- Pivot between a levelling rod and a bearing boss on a palletizing robot; each robot has two, so 300 a year.
- Rod's eye: cast iron, bore 48 mm, 45 mm thick, with a flat face Ø93 on the side away from the boss. The pin must stay fixed in it.
- The boss starts 20 mm beyond the eye and is 90 mm long.
- It holds two tapered roller bearings, 40 × 68 × 19 mm, back to back. Their inner rings lie 2 mm inside the boss's two faces.
- The bearings are set by a locknut M35 × 1.5, 9 mm high. A cap leaves 12 mm beyond the boss's far face.
- A lip seal for a 48 mm shaft sits against the near face.
- Rod force: 7 kN in work, about 20 kN in a rare over-travel. The joint swings through 132°.

The rod pulls beside the boss, so the pin works as a cantilever. From the eye's middle to the first bearing's middle is 22.5 + 20 + 2 + 9.5 = 54 mm. On Ø40 that gives 60 MPa at 7 kN and 172 MPa at 20 kN, which 42CrMo4 carries easily. The pin is turned, induction hardened and ground. The inside corners at the Ø40 seat's shoulder and under the flange have a radius of 0.6 mm: a grinding wheel cannot cut them sharp, and a sharp one at the shoulder would raise the stress where the pin bends. The 1 mm chamfers of the bearing's inner ring and of the eye's bore clear it.

One Ø47.96 shank, 67 mm long, fits the eye, carries the seal and forms the shoulder for the first bearing. The Ø40 seat is 85 mm long, 1 mm less than the two bearings span, so the locknut presses on the inner ring and not on the pin. The thread's tip stops 2 mm short of the cap.

An Ø86 flange, 10 mm thick, lies on the eye's flat face. Six M6 screws with sunk heads hold it there and stop the pin turning.

CAD program (CadQuery, mm):

```python
"""Top rod pin."""

import cadquery as cq

SLIP = 0.04
BORE, SHANK, THREAD, NUT_HIGH = 40, 48, 35, 9  # bearing 32008 to ISO 355, locknut KMK7
BOSS = 90  # the top rod's bearings stand wide apart, against the tilt of its pull
CONE_SUNK = 2
PIVOT_GAP = 20
EYE_THICK = 45
PIN_FLANGE, PIN_FLANGE_THICK, PIN_CIRCLE, PIN_SCREW = 86, 10, 70, 6
PIN_CLEAR, PIN_SPOT = 6.6, 11
RELIEF_WIDTH, RELIEF_DEPTH = 3, 1.4
PIN_ROOT = 0.6  # radius of the ground inside corners; the 1 mm chamfers of bearing and eye clear it

PIN_SHANK = EYE_THICK + PIVOT_GAP + CONE_SUNK
shoulder = -PIN_SHANK
end = shoulder - (BOSS - 2 * CONE_SUNK - 1)
tip = end - (NUT_HIGH + 4)
thread_r = THREAD / 2
root = thread_r - RELIEF_DEPTH
bore_r = BORE / 2
shank_r = (SHANK - SLIP) / 2
flange_r = PIN_FLANGE / 2

pin = (
    cq.Workplane("XZ")
    .moveTo(0, tip)
    # A thread that runs from its tip, toward +Z, to a relief at the shoulder.
    .lineTo(thread_r - 1.5, tip)
    .lineTo(thread_r, tip + 1.5)
    .lineTo(thread_r, end - RELIEF_WIDTH)
    .lineTo(root, end - RELIEF_WIDTH)
    .lineTo(root, end)
    # The end of a pin that carries two bearings and their locknut.
    .lineTo(bore_r - 1, end)
    .lineTo(bore_r, end + 1)
    .lineTo(bore_r, shoulder - PIN_ROOT)
    .tangentArcPoint((PIN_ROOT, PIN_ROOT))
    # shank and flange
    .lineTo(shank_r - 1, shoulder)
    .lineTo(shank_r, shoulder + 1)
    .lineTo(shank_r, -PIN_ROOT)
    .tangentArcPoint((PIN_ROOT, PIN_ROOT))
    .lineTo(flange_r - 0.5, 0)
    .lineTo(flange_r, 0.5)
    .lineTo(flange_r, PIN_FLANGE_THICK - 1)
    .lineTo(flange_r - 1, PIN_FLANGE_THICK)
    .lineTo(0, PIN_FLANGE_THICK)
    .close()
    .revolve(360, (0, 0), (0, 1))
)

result = (
    pin.faces(">Z")
    .workplane(origin=(0, 0, PIN_FLANGE_THICK))
    .polarArray(PIN_CIRCLE / 2, 0, 360, 6)
    .cboreHole(PIN_CLEAR, PIN_SPOT, PIN_SCREW)
)
```
